At the outer end of a rock breaker's boom, one cheek on each side carries two pins. Design the cheek on the side where the pins are locked. All positions are from the boom's foot pin, x along the boom and y up, in mm.

- It lies flat on the boom's side wall, which spans y = ±140 and ends at x = 2,020.
- At (2,245, 50) it takes a ring of 120 outside and 40 long, for the jib's pivot pin.
- At (1,830, -290) it takes a boss with a spigot of 110 x 40, for the lift cylinder's pin. That pin's keeper has two M16 screws 110 apart, on a line 51 from the pin toward 70 degrees above x.
- The lift cylinder pushes with up to 353 kN, shared by two cheeks.
- The boom is slung by crane during assembly.
- 60 a year.

The cheek has to bring 177 kN from a pin below the boom into a thin wall, and hold the jib's pivot beyond the wall's end. I cut it by plasma from 40 mm S355 and weld it flat on the box, as long seams spread the load better than a short bracket would.

Round both pins about 45 mm of plate is left outside the hole. At the lift pin the section is (200 - 110.2) x 40 = 3,590 mm², so 177 kN gives 49 MPa. Both holes are 0.2 mm over the ring and the boss, which are welded in and bored in line later, so the large plate needs no precise bore.

The cheek tapers rearward to a blunt tip at x = 1,285. A slot of 465 x 105 mm over the box takes out 15 kg and gives another metre of edge to weld. Two M16 threads hold the keeper, and a 40 mm hole takes the sling.

The part in FreeCAD (millimetres):

```python
"""Head cheek near."""

import math

import FreeCAD as App
import Part
from FreeCAD import Vector

HEAD = (2245, 50)
LIFT_ROD = (1830, -290)
LUG = 40
SLIP = 0.2  # a boss in its hole before welding; a torch-cut hole is dressed to this by hand
SLING_HOLE = 40
RING_D = 120
KEEP_LIFT_ROD = 70

# An axle holder: a flat bar that enters a slot in the pin.
KEEPER_WIDTH = 45
KEEPER_PITCH = 110
KEEPER_BOLT = 16
KEEPER_SLOT = 12

BOOM_PIN_D = 80
SPIGOT = {80: 110, 70: 100}  # of a boss, by its pin


def polar(r, degrees, centre=(0, 0)):
    return centre[0] + r * math.cos(math.radians(degrees)), centre[1] + r * math.sin(math.radians(degrees))


def bearing_of(a, b):
    return math.degrees(math.atan2(b[1] - a[1], b[0] - a[0]))


def tangent(a, b):
    """The heading of the edge from one (x, y, radius) to the next."""
    return bearing_of(a, b) + math.degrees(math.asin((a[2] - b[2]) / math.dist(a[:2], b[:2])))


def outline(*nodes):
    """A plate's outline, anticlockwise: corners (x, y), and rounds (x, y, radius) about their centres; a hollow one is negative."""
    nodes = [(*node, 0)[:3] for node in nodes]
    ahead = nodes[1:] + nodes[:1]
    headings = [tangent(a, b) for a, b in zip(nodes, ahead)]
    edges = []
    for k, (node, following) in enumerate(zip(nodes, ahead)):
        r, coming, going = node[2], headings[k - 1], headings[k]
        if r:
            turn = (going - coming) % 360 - (360 if r < 0 else 0)
            points = [Vector(*polar(r, coming + turn * f - 90, node)) for f in (0, 0.5, 1)]
            edges.append(Part.Arc(*points).toShape())
        start = Vector(*polar(r, going - 90, node))
        end = Vector(*polar(following[2], going - 90, following))
        edges.append(Part.LineSegment(start, end).toShape())
    return Part.Face(Part.Wire(edges))


def slot(start, end, width):
    return outline((*start, width / 2), (*end, width / 2))


def holes(d, *places):
    """Holes through a plate."""
    return [Part.makeCylinder(d / 2, LUG + 2, Vector(x, y, -1)) for x, y in places]


def keeper_offset(pin_d):
    return pin_d / 2 - KEEPER_SLOT + 0.5 + KEEPER_WIDTH / 2


def keeper_holes(pin_d, centre, way):
    """The two tapped holes of a keeper, beside its pin."""
    middle = polar(keeper_offset(pin_d), way, centre)
    return holes(KEEPER_BOLT, *(polar(KEEPER_PITCH / 2, way + side, middle) for side in (-90, 90)))


near = True

part = outline(
    (1310, -10, 25), (1460, -150), (1630, -230, -80), (*LIFT_ROD, 100), (*HEAD, 105), (1430, 120)
).extrude(Vector(0, 0, LUG))

cuts = [slot((1530, -5), (1890, -5), 105).extrude(Vector(0, 0, LUG))]
cuts += holes(RING_D + SLIP, HEAD)
cuts += holes(SPIGOT[BOOM_PIN_D] + SLIP, LIFT_ROD)
cuts += holes(SLING_HOLE, (1990, -195))
if near:
    cuts += keeper_holes(BOOM_PIN_D, LIFT_ROD, KEEP_LIFT_ROD)

for tool in cuts:
    part = part.cut(tool)

result = part
Part.show(result)
```
